A silicone tube is pushed over the end of a 30 mm pipe and hooks behind a barb 0.7 mm high. The tube pulses about six times a second in pool water and would swell off the barb. Design the piece that stops it.

Measured from the groove's lower edge, along the pipe:
- Groove in the tube's outside: 34.4 mm across, from 0 to 4 mm.
- Shoulders: 37.2 mm across below the groove, 36.4 mm above it.
- The silicone under the groove is 2.2 mm thick, but 1.5 mm over the lowest 1 mm, where it is hollowed for the barb.
- The barb's square upper edge, behind which the tube hooks: at 1 mm.

Pull on the joint: about 36 N, made up of 21 N from 0.3 bar of suction and 15 N from the stretched tube. The owner fits the piece by hand before the pipe goes in. The whole unit is then fed through a 41.7 mm bore, so stay inside that. Chlorinated water; 30,000 a year.

The piece need not squeeze the silicone. It only has to limit how far the tube can swell, so a plain closed ring does the job, with no clamp to tighten or corrode.

Its bore is 35 mm, which leaves 0.3 mm of radial play in the groove. The barb is 0.7 mm high, so 0.4 mm stays hooked even when the tube swells hard against the ring. The hold against the 36 N pull is still to be tested.

The ring fills the groove's 4 mm, and the shoulders keep it there. Before the pipe is in, the soft end folds enough for the ring to slip over the 36.4 mm shoulder; a bevel at the bore's lower edge leads it on. At 38.2 mm outside it passes the 41.7 mm bore with 1.7 mm to spare on each side.

Polypropylene stands the water, and a simple two-plate mould forms the ring.

CAD program (build123d, mm):

```python
"""Retaining ring. Lies unstrained in the silicone tube's groove, and keeps the tube's end from spreading over the pipe's barb.

z runs up the pipe; the groove's lower edge is at z = 154.
"""

from build123d import *

SKIN = 2.2
STRETCH = 4  # the tube is moulded so much short, and pulls with 15 N when fitted; the ring is drawn on the unstretched tube, so much below its place on the pipe
CLIP_L, CLIP_R, CLIP_PLAY = 4, 19.1, 0.3
INNER_R = 15
BARB_S = 159
CLIP_S = BARB_S - 1 - STRETCH


def turned(*points):
    """A solid of revolution about z from (radius, height) corners."""
    with BuildPart() as part:
        with BuildSketch(Plane.XZ):
            Polygon(*points, align=None)
        revolve(axis=Axis.Z)
    return part.part


bore, top = INNER_R + SKIN + CLIP_PLAY, CLIP_S + CLIP_L
with BuildPart() as ring:
    add(turned((bore + 0.3, CLIP_S), (CLIP_R, CLIP_S), (CLIP_R - 0.05, top), (bore, top), (bore + 0.04, CLIP_S + 0.5)))

result = ring.part
```
